- Function: joins two lift arms and two cranks into one rocker, which raises the fork tips of a pallet truck.
- Datum: the tube's own axis, with the truck's centreline at y = 0.
- Cranks: their inner faces are at y = ±253, their mid-planes at ±262.5, where the rocker is carried.
- Lift arms: fitted round the tube at y = ±121. Each brings 10.5 kN across the tube and a torque of 1.7 kNm, which leaves through the crank on its side.
- A fixed shaft of 25 diameter runs through the tube, 4.5 mm off its axis.
- The steered wheels come within 29 mm of the tube's axis.
- Damp floors, indoor use.
- Quantity: 3,000 a year.

Torque and bending together call for a round tube, and the neighbours bound it from both sides. The wheels limit the outside to 58 mm. The off-centre shaft needs a bore above 2 × (12.5 + 4.5) = 34 mm.

I choose stock S355 tube, 50.8 × 6.35 mm. It leaves about 3.6 mm to the wheels and 2 mm round the shaft.

Between arm and crank the torsion is 97 MPa. Bending at the arm is 10.5 kN × 142 mm over the section, or 169 MPa. Combined, that is about 238 MPa against a yield of 355. A 4.76 mm wall would reach 288 MPa, too close for a part that is welded there.

The tube is sawn square to 506 mm, so that it fits between the cranks, and needs no machining. Arms and cranks are welded on, and the rocker is powder coated.

CAD program (OpenSCAD, mm):

```openscad
// Rocker tube. Its axis lies along z here, which is the truck's y; z = 0 is the truck's centreline.

$fn = 96;

PLATE_19 = 19.05;
SPREAD = 685;
FORK_WIDTH = 160;
FORK_Y = (SPREAD - FORK_WIDTH) / 2;
TUBE_D = 50.8;
TUBE_WALL = 6.35;

TUBE_HALF = FORK_Y - PLATE_19 / 2;

linear_extrude(height = 2 * TUBE_HALF, center = true)
    difference() {
        circle(d = TUBE_D);
        circle(r = TUBE_D / 2 - TUBE_WALL);
    }
```
